A satellite receiver stands on a slim mast above our drone's hub, and this part holds the mast upright. Datum: the hub plate's upper face, on the mast's axis.

The mast is a carbon tube, 8 mm outside with a 1 mm wall, bonded in for good. The receiver sits 137 mm up and may get a 20 N knock from a hand. The plate has two M3 holes at y = ±9.5, countersunk from below, so the screws come up from there. Two power wires, 2.8 mm thick, pass the mast along x, one on each side at y = ±9 and about 14 mm above the plate. They must not be pinched or rubbed. A compass rides on the mast, so the part itself must not be magnetic. 120 a year.

A 20 N knock at 137 mm makes 2.7 N m at the plate. A round flange 26 mm across gives the two screws a lever of 13 mm, so they share about 210 N, which M3 carries easily.

I turn the part from 6061, which the compass doesn't notice. The flange is 5 mm thick and tapped right through for the screws. Above it a socket rises to 24 mm and is only 12 mm across. The wires' inner sides are at 7.6 mm from the axis, so they pass with 1.6 mm to spare.

The bore is 8.2 mm, which leaves 0.1 mm all round for adhesive. It is 19 mm deep, more than twice the mast's diameter, so the bond and the wall share the bending. Its mouth is chamfered to guide the tube in.

CAD program (FreeCAD, mm):

```python
"""Mast foot."""

import FreeCAD as App
import Part
from FreeCAD import Vector

MAST_BORE = 8.2
MAST_FOOT_D, MAST_FOOT_T, MAST_FOOT_H, MAST_SOCKET_D, MAST_SEAT, MAST_SCREW_Y = 26, 5, 24, 12, 5, 9.5


def turned(profile):
    """The half section (radius, z) of a round piece."""
    points = [Vector(x, 0, z) for x, z in profile]
    return Part.Face(Part.makePolygon(points + points[:1]))


r, bore = MAST_SOCKET_D / 2, MAST_BORE / 2
foot = turned([(0, 0), (MAST_FOOT_D / 2, 0), (MAST_FOOT_D / 2, MAST_FOOT_T), (r, MAST_FOOT_T), (r, MAST_FOOT_H - 0.4), (r - 0.4, MAST_FOOT_H),
               (bore + 0.3, MAST_FOOT_H), (bore, MAST_FOOT_H - 0.3), (bore, MAST_SEAT), (0, MAST_SEAT)]).revolve(Vector(0, 0, 0), Vector(0, 0, 1), 360)
for y in (MAST_SCREW_Y, -MAST_SCREW_Y):
    foot = foot.cut(Part.makeCylinder(3 / 2, MAST_FOOT_T + 2, Vector(0, y, -1)))

result = foot
Part.show(result)
```
